- Job: the floor member along each side of a palletizer's frame. It ties two corner posts together and carries the columns of the pallet lift.
- Posts: 140 mm square, 4,320 mm apart face to face. The rail's outer side is flush with theirs.
- On top, at 120 mm above the floor and measured from the front post's face: a 100 mm square post from 1,580 to 1,680, and two channels, 200 wide and 100 deep, centred at 1,902 and 4,220. The channels' backs are flush with the outer side.
- On one of the two, a 150 kg gearmotor also stands on top, from 840 to 1,500. Its chains run back to the lift's shaft, which the floor members below carry. Under a full pallet they pull with 22 kN, 300 inside the rail's middle and, at 1,500, 370 above the floor.
- Against the inner side: two 100 mm square floor members, centred at 1,690 and 2,090.
- Loads: a lift column presses down with up to 15 kN; the floor members pull up with up to 9 kN each.
- It lies on a level concrete floor, in cement dust.
- 40 a year.

The front column stands between the two upward pulls, so these three loads bend the rail little: about 7.5 kN x 0.15 m = 1.1 kN m, or 12 MPa. It has to spread the column loads, hold the posts apart and, on one side, bear the pull of the gearmotor's chains. I use S235 square tube, 120 x 120 x 6.3, sawn to 4,320 and welded between the posts.

The height of 120 sets the columns' feet at their level without packing. The width of 120 takes the channels' 100 and leaves 20 inside for a weld.

If one side wall of 4 mm carried a whole column, it would bear 15,000 / (200 x 4) = 19 MPa, so 4 mm would be ample for the columns. Square saw cuts are enough, because both ends butt against the posts, and the weld fills the groove at their rounded corners.

On the gearmotor's side a 4 mm wall would be too thin. Between gearmotor and floor members, the chains bend the rail by 22 kN x 0.31 m = 6.8 kN m upright and 22 kN x 0.30 m = 6.6 kN m sideways. If the rail takes all of it, one corner of a 4 mm tube bears 13.4 kN m / 67 cm3 = 200 MPa, and 12 MPa more from the thrust: 212 MPa, where S235 yields at 235. With the 6.3 mm wall it bears 13.4 kN m / 95 cm3 = 141 MPa, and 8 MPa from the thrust: 149 MPa. The outside sizes are the same. The other rail could do with 4 mm, but I make both alike, so that they stay one piece. Each weighs 94 kg, 32 kg more than with a 4 mm wall.

One 22 mm hole runs across the rail, 2,420 from its front end and 90 above the floor.

CAD program (CadQuery, mm):

```python
"""Base side rail, along y from the front post's rear face.

z = 0 is the tube's middle, 60 above the floor. In BASE_RAIL_HOLE, 2560 counts from the front of that post and 90 from the floor.
"""

import cadquery as cq

CORNER, BASE = 140, 120
LENGTH = 4600
BASE_RAIL_HOLE = (22, 2560, 90)
BASE_SIDE_TUBE = (BASE, BASE, 6.3)  # the pull of the lift's drive chains would bring a 4 mm wall close to yielding

width, height, wall = BASE_SIDE_TUBE
length = LENGTH - 2 * CORNER
d, y, z = BASE_RAIL_HOLE

bore = (
    cq.Workplane("ZX")
    .rect(width - 2 * wall, height - 2 * wall)
    .extrude(length)
    .edges("|Y")
    .fillet(wall)
)
hole = (
    cq.Workplane("YZ", origin=(0, y - CORNER, z - BASE / 2))
    .circle(d / 2)
    .extrude(BASE / 2, both=True)
)

result = (
    cq.Workplane("ZX")
    .rect(width, height)
    .extrude(length)
    .edges("|Y")
    .fillet(2 * wall)
    .cut(bore)
    .cut(hole)
)
```
